Front half of an air gripper's motor case. Datum: joint plane z 0, ports toward -Y. Cover: Ø22.97 spigot seating at z 2.5 inside a 23×1 O-ring, its flange stopping at z -0.1; three M2.5 screws on a 29 circle from 30°, entering 5.5. Chamber: Ø21.5, corner R1.5, end wall z 9.8, swept by the rotor's vane, whose rubber lip is 0.14 oversize; then a 20° seal cone from Ø9.72 to Ø9.1, on which the rotor's rubber collar bears, a 7×1.2 shaft O-ring, an 8.9×0.3 back-up ring and a 9×3 bearing from z 12.3. Stopper pegs on radius 7.5, 1.55 deep: Ø3.36 at ±55°, Ø2.36 at ±105° from -Y. Cam: 2 thick from z 16.3, sweeping radius 15.9. Guide holder on z 18.6: Ø32.47 pilot, M2.5 at (±15.8, ±10.2) entering 5.3, Ø2 dowel at (11, 15). M3 stop screw from -Y, tip (-8.8, -12.7, 16.5). Machine: M3 pairs 12 apart about a 3 mm dowel, z 14, other three sides. 0.6 MPa, 0–60 °C; room 48×40; 2,000 yearly.

Everything round the shaft must run true, so I turn the body from 6061-T6 bar and cut recess, chamber and bearing seat in one chucking. Hard anodising gives the rubber a hard wall to rub on.

The recess is Ø23 × 2.5, with an O-ring gland 0.7 deep round its mouth. The chamber's edge is eased by 0.04 mm to lead the lip in. The bearing seat is 0.01 under size for a light press.

The guide holder's screws lie 18.8 mm from the axis. A round neck of Ø34 reaches only 17, so the front grows into a block of 42 × 36, which also gives the side mounts their flats. The cam pocket is Ø32.5 × 2.5, which clears the cam's sweep by 0.35 mm and its underside by 0.2. That leaves 6.3 mm between chamber and pocket for seals and bearing. A Ø5 well gives room round the stop screw's tip.

CAD program (FreeCAD, mm):

```python
"""Body. Front half of the motor case, with the side mounts and the cam pocket. Its origin lies in the case joint."""

import FreeCAD as App
import Part
from FreeCAD import Vector
from math import cos, radians, sin, tan

PITCH = {1.6: 0.35, 2.5: 0.45, 3: 0.5}  # ISO metric coarse
DRILL_POINT = 140
EDGE = 0.2  # broken edge
LEAD = 0.3  # lead-in chamfer
SCREW_D = 2.5  # ISO 4762, cover and rails
SCREW_TAP = 6.3
MOUNT_D = 3  # every mounting thread and dowel hole
MOUNT_DEPTH = 6
SET_D = 3
CASE_D, COVER_H = 34, 9.5
BOLT_CIRCLE = 29
CASE_SCREW_ANGLES = (30, 150, 270)
PORT_SIDE = 270
CHAMBER_D, CHAMBER_H, CHAMBER_CORNER = 21.5, 13, 1.5
CHAMBER_Z = 6.3  # its rear wall, counted like COVER_H from the cover's rear face
MOUTH_EASE = 0.04  # lead-in of each half's mouth: a third of the lips' squeeze, so that they fill it
SPIGOT_D, SPIGOT_H = 23, 2.5  # the body's recess
CASE_GLAND_D = 25.4
CASE_GLAND_DEPTH = 0.7
SEAL_BORE, COLLAR_LAP, GLAND_W = 9.1, 0.7, 1.5
SEAL_LEAD, SEAL_ANGLE = 0.85, 20  # this cone leads the O-ring in, and is the seat of the rotor's collar
SEAL_SLOPE = tan(radians(SEAL_ANGLE))
SEAL_MOUTH = SEAL_BORE + 2 * SEAL_LEAD * SEAL_SLOPE
BACKUP_T = 0.3
BEARING_D = 9
BEARING_W = 3
BEARING_PRESS = 0.01  # its seats are N6
RELIEF_D = 7
SEAL_DEPTH = COLLAR_LAP + GLAND_W + BACKUP_T
SEAT_DEPTH = SEAL_DEPTH + BEARING_W
NECK_H, BLOCK_H = 9.8, 8.8
BODY_H = NECK_H + BLOCK_H
BLOCK_L, BLOCK_W, BLOCK_D = 42, 36, 45
BODY_CHAMBER_DEPTH = CHAMBER_Z + CHAMBER_H - COVER_H
SIDE_Z, SIDE_PITCH = 14, 12
SIDE_ANGLES = (0, 90, 180)
SIDE_DOWEL_MOUTH = 4.1
POCKET_D, POCKET_DEPTH = 32.5, 2.5  # for the cam
STOP_X, STOP_Z = -8.8, 16.5  # set screw that stops the cam when the fingers are closed
STOP_WELL_D, STOP_WELL_Y, STOP_WELL_DEPTH = 5, -11.2, 4  # room round its tip
DOWEL_D, DOWEL_L, DOWEL_AT = 2, 6, (11, 15)  # ISO 2338 m6 in H7, shut in between two blind holes; clocks the holder
DOWEL_ROOM = 0.5
RAIL_SCREW_X, RAIL_SCREW_Y = 15.8, 10.2
WING_R = 7.5
PEG_SPREADS = (55, 105)
PEG_HOLES = (3.5, 2.5)
PEG_DEPTH = 1.8
RAIL_SCREWS = [(sx * RAIL_SCREW_X, sy * RAIL_SCREW_Y) for sy in (1, -1) for sx in (1, -1)]
PEG_SEATS = [(hole, (PORT_SIDE - spread, PORT_SIDE + spread)) for hole, spread in zip(PEG_HOLES, PEG_SPREADS)]


def polar(radius, angle):
    return radius * cos(radians(angle)), radius * sin(radians(angle))


def level(x, y, z, way=1):
    """A placement that looks up, or down if way is -1."""
    return App.Placement(Vector(x, y, z), App.Rotation(Vector(1, 0, 0), 0 if way > 0 else 180))


def radial(angle, distance, z, x=0):
    """A placement that looks outward at this angle round the shaft, with its x level; x shifts it sideways."""
    across = Vector(*polar(1, angle + 90), 0)
    turn = App.Rotation(across, Vector(0, 0, 1), Vector(*polar(1, angle), 0), "ZXY")
    return App.Placement(Vector(*polar(distance, angle), z) + across * x, turn)


def point_length(diameter):
    return diameter / 2 / tan(radians(DRILL_POINT / 2))


def tap_drill(size, depth):
    """Diameter and full depth of the drilled hole under a blind thread."""
    return size - PITCH[size], depth + 2 * PITCH[size]


def mouth(size):
    """Diameter of the chamfer on a thread."""
    return size + 0.6 * PITCH[size]


def side_distance(angle):
    return BLOCK_L / 2 if angle % 180 == 0 else BLOCK_W / 2


def drilled_hole(at, *steps, mouth_d):
    """A hole down from the placement: (diameter, depth) steps, a 90 degree mouth and the drill's point."""
    first, (last, depth) = steps[0][0], steps[-1]
    points = [(0, 0), (mouth_d / 2, 0)]
    z = (first - mouth_d) / 2
    for diameter, to in steps:
        points += [(diameter / 2, z), (diameter / 2, -to)]
        z = -to
    points += [(0, -depth - point_length(last)), (0, 0)]
    outline = Part.Face(Part.makePolygon([Vector(r, 0, h) for r, h in points]))
    hole = outline.revolve(Vector(0, 0, 0), Vector(0, 0, 1), 360)
    hole.Placement = at
    return hole


def tapped_hole(at, size, depth):
    return drilled_hole(at, (size, depth), tap_drill(size, depth), mouth_d=mouth(size))


def chamber_wall(floor, way):
    """Section from the chamber's round corner in to the bottom of the bearing seat; way points into the metal."""
    seat = (BEARING_D - BEARING_PRESS) / 2
    steps = [(CHAMBER_D / 2 - CHAMBER_CORNER, 0), (SEAL_MOUTH / 2, 0), (SEAL_BORE / 2, SEAL_LEAD),
             (SEAL_BORE / 2, SEAL_DEPTH - EDGE), (seat, SEAL_DEPTH), (seat, SEAT_DEPTH), (RELIEF_D / 2, SEAT_DEPTH)]
    return [(r, floor + way * depth) for r, depth in steps]


def peg_seats(floor, way):
    """Chamfered holes for the stopper's pegs, begun clear of the chamber's round corner; way points into the metal."""
    return [drilled_hole(level(*polar(WING_R, a), floor - way * EDGE, -way), (hole, EDGE + PEG_DEPTH),
                         mouth_d=hole + 4 * EDGE)
            for hole, angles in PEG_SEATS for a in angles]


def chamber_mouth(joint, way):
    """Section from the seated face of the case joint into the bore; way points along the bore."""
    return [(CHAMBER_D / 2 + MOUTH_EASE, joint), (CHAMBER_D / 2, joint + way * LEAD)]


def body_neck():
    neck, block = CASE_D / 2, BLOCK_D / 2
    return [(neck - EDGE, 0), (neck, EDGE), (neck, NECK_H), (block - EDGE, NECK_H), (block, NECK_H + EDGE)]


def body_joint():
    recess = SPIGOT_D / 2
    return [(CASE_GLAND_D / 2, 0), (CASE_GLAND_D / 2, CASE_GLAND_DEPTH), (recess + LEAD, CASE_GLAND_DEPTH),
            (recess, CASE_GLAND_DEPTH + LEAD), (recess, SPIGOT_H), *chamber_mouth(SPIGOT_H, 1)]


def body_pocket():
    r, floor = POCKET_D / 2, BODY_H - POCKET_DEPTH
    return [(r + LEAD, BODY_H), (r, BODY_H - LEAD), (r, floor), (RELIEF_D / 2, floor)]


wall = chamber_wall(BODY_CHAMBER_DEPTH, 1)
front = [(BLOCK_D / 2, BODY_H - EDGE), (BLOCK_D / 2 - EDGE, BODY_H)]

# Half section, from the chamber's round corner out round the body and back to it
corner_r, corner_z = CHAMBER_D / 2 - CHAMBER_CORNER, BODY_CHAMBER_DEPTH - CHAMBER_CORNER
points = [(CHAMBER_D / 2, corner_z)] + body_joint()[::-1] + body_neck() + front + body_pocket() + wall[::-1]
points = [Vector(r, 0, z) for r, z in points]
bulge = polar(CHAMBER_CORNER, 45)
corner = Part.Arc(points[-1], Vector(corner_r + bulge[0], 0, corner_z + bulge[1]), points[0])
section = Part.Face(Part.Wire(Part.makePolygon(points).Edges + [corner.toShape()]))
body = section.revolve(Vector(0, 0, 0), Vector(0, 0, 1), 360)

# Four flats, with their edges broken
block = Part.makeBox(BLOCK_L, BLOCK_W, BLOCK_H, Vector(-BLOCK_L / 2, -BLOCK_W / 2, NECK_H))
block = block.makeChamfer(EDGE, [e for e in block.Edges if e.BoundBox.ZLength < BLOCK_H / 2])
block = block.fuse(Part.makeCylinder(CASE_D / 2 + EDGE, NECK_H))
body = body.common(block)

# Threads for the cover, and seats of the stopper's pegs
holes = [tapped_hole(level(*polar(BOLT_CIRCLE / 2, a), 0, -1), SCREW_D, SCREW_TAP) for a in CASE_SCREW_ANGLES]
holes += peg_seats(BODY_CHAMBER_DEPTH, 1)

# Threads for the rails, and the holder's dowel
holes += [tapped_hole(level(x, y, BODY_H), SCREW_D, SCREW_TAP) for x, y in RAIL_SCREWS]
holes.append(drilled_hole(level(*DOWEL_AT, BODY_H), (DOWEL_D, DOWEL_L / 2 + DOWEL_ROOM), mouth_d=DOWEL_D + 2 * LEAD))

# Side mounts: two M3 threads and a 3 H7 dowel hole
for a in SIDE_ANGLES:
    holes.append(drilled_hole(radial(a, side_distance(a), SIDE_Z), (MOUNT_D, MOUNT_DEPTH + DOWEL_ROOM),
                              mouth_d=SIDE_DOWEL_MOUTH))
    for x in (-SIDE_PITCH / 2, SIDE_PITCH / 2):
        holes.append(tapped_hole(radial(a, side_distance(a), SIDE_Z, x), MOUNT_D, MOUNT_DEPTH))
body = body.cut(holes)

# Stop screw
well = Part.makeCylinder(STOP_WELL_D / 2, STOP_WELL_DEPTH, Vector(STOP_X, STOP_WELL_Y, BODY_H - STOP_WELL_DEPTH))
body = body.cut(well)
body = body.cut(drilled_hole(radial(PORT_SIDE, BLOCK_W / 2, STOP_Z, STOP_X), (SET_D, BLOCK_W / 2 + STOP_WELL_Y),
                             mouth_d=mouth(SET_D)))

result = body.removeSplitter()
Part.show(result)
```
